We need the rear arms of a 7-inch quadcopter, left and right, 4,000 a year. Distances run inboard from the motor's axis, in mm.

The motor stands on top with four M3 screws on a 19 circle, driven from below. A screw under its shaft, with a 7 wide washer, must be reachable through the arm. Two flat plates grip the arm's root above and below from 112 inward, with M3 screws through all three at 120 and 146. The arm makes 46.8 degrees with the aircraft's cross axis. The motor sits 115.5 from the centre line, where the two arms meet.

The rotor lifts with 25 N. Motor and propeller weigh about 60 g and turn at up to 21,500 rpm. The motor may rise 1.5 mm at most. Rental customers will crash these and change them on site, so spares should be few.

Stiffness decides this part. The free length is 112 mm, and 25 N at its end makes 2,800 N mm. In carbon laminate of 55 GPa, 6 mm thick and about 12 mm wide, the motor rises 1 mm and the stress at the grip is 37 MPa. At 4 mm thick it would rise 3.3 mm, which is too much.

I rout the arm from T700 sheet. Apart from small lead-ins at the screw holes, everything goes straight through, so the left arm turned over is the right one, and one spare serves both sides. The root ends 0.1 mm short of the centre line, so the two arms butt and square each other up during assembly.

At the motor the shank widens to a scalloped pad that follows the four screws. An 11 mm hole in its middle gives access to the shaft screw. A tapered tip reaches 29 mm outboard of the axis and takes knocks before the motor does. A 7 mm hole lightens the root, and the tip has a 4.5 mm hole.

The model, in build123d:

```python
"""Rear arm."""

from build123d import *

ARM_T = 6
M3_HOLE = 3.2
REAR = dict(motor=(115.5, 99.5), angle=46.8, nut=120, post=146, eye=(6.5, -10.3, 7), wing=112, cover=(42, 107))
ARM_HALF, ARM_ROOT_HALF, ARM_GAP = 5.75, 6.3, 0.1
MOTOR_PAD = [(-21, ARM_HALF, 18), (-8.5, 13, 5), (-0.5, 10.6, 12), (7, 13, 5), (15, 8, 14), (29, 3.6, 3.5)]
MOTOR_PCD, MOTOR_RELIEF = 19, 11  # standard motor foot: four M3 on a 19 mm circle
GUARD_HOLE, GUARD_HOLE_AT = 4.5, 19


def in_arm(arm, x, y):
    """A point of the plan as its arm sees it: the motor's axis is the origin, +x points outboard."""
    p = (Vector(x, y) - Vector(*arm["motor"])).rotate(Axis.Z, -arm["angle"])
    return p.X, p.Y


MOTOR_HOLES = [tuple(Vector(MOTOR_PCD / 2, 0).rotate(Axis.Z, a))[:2] for a in (45, 135, 225, 315)]
REAR_ROOT = [(21, -11, 12), (12, -17, 4), (ARM_GAP, -17, 1), (ARM_GAP, -4, 1), (10, -1.5, 6), (19.5, 6.5, 15), (25.5, 20, 4)]
LEAD_IN = 0.3


def outline(corners, radius=0):
    """A face through corners (x, y, radius), or (x, y) with one radius for all."""
    with BuildSketch() as face:
        Polygon(*[c[:2] for c in corners], align=None)
        for x, y, *own in corners:
            if r := own[0] if own else radius:
                fillet(face.vertices().sort_by_distance((x, y, 0))[0], r)
    return face.sketch


def turned(points):
    """The half section (radius, z) of a round piece, ready to revolve about z."""
    return Plane.XZ * outline(points)


def screw_hole(diameter, thickness):
    """A hole through a plate that lies on z = 0, with a lead-in on top."""
    r = diameter / 2
    with BuildPart() as hole:
        revolve(turned([(0, 0), (r, 0), (r, thickness - LEAD_IN), (r + LEAD_IN, thickness), (0, thickness)]))
    return hole.part


arm = REAR
root = REAR_ROOT

pad = [*[(x, -y, r) for x, y, r in MOTOR_PAD], *reversed(MOTOR_PAD)]
corners = [(-arm["wing"], -ARM_ROOT_HALF, 10), *pad, (-arm["wing"], ARM_ROOT_HALF, 10), *[(*in_arm(arm, x, y), r) for x, y, r in reversed(root)]]
with BuildPart() as body:
    extrude(outline(corners), ARM_T)
    with Locations(*MOTOR_HOLES, (-arm["nut"], 0), (-arm["post"], 0)):
        add(screw_hole(M3_HOLE, ARM_T), mode=Mode.SUBTRACT)
    Hole(MOTOR_RELIEF / 2)
    with Locations(in_arm(arm, *arm["eye"][:2])):
        Hole(arm["eye"][2] / 2)
    with Locations((GUARD_HOLE_AT, 0)):
        add(screw_hole(GUARD_HOLE, ARM_T), mode=Mode.SUBTRACT)

result = body.part
```
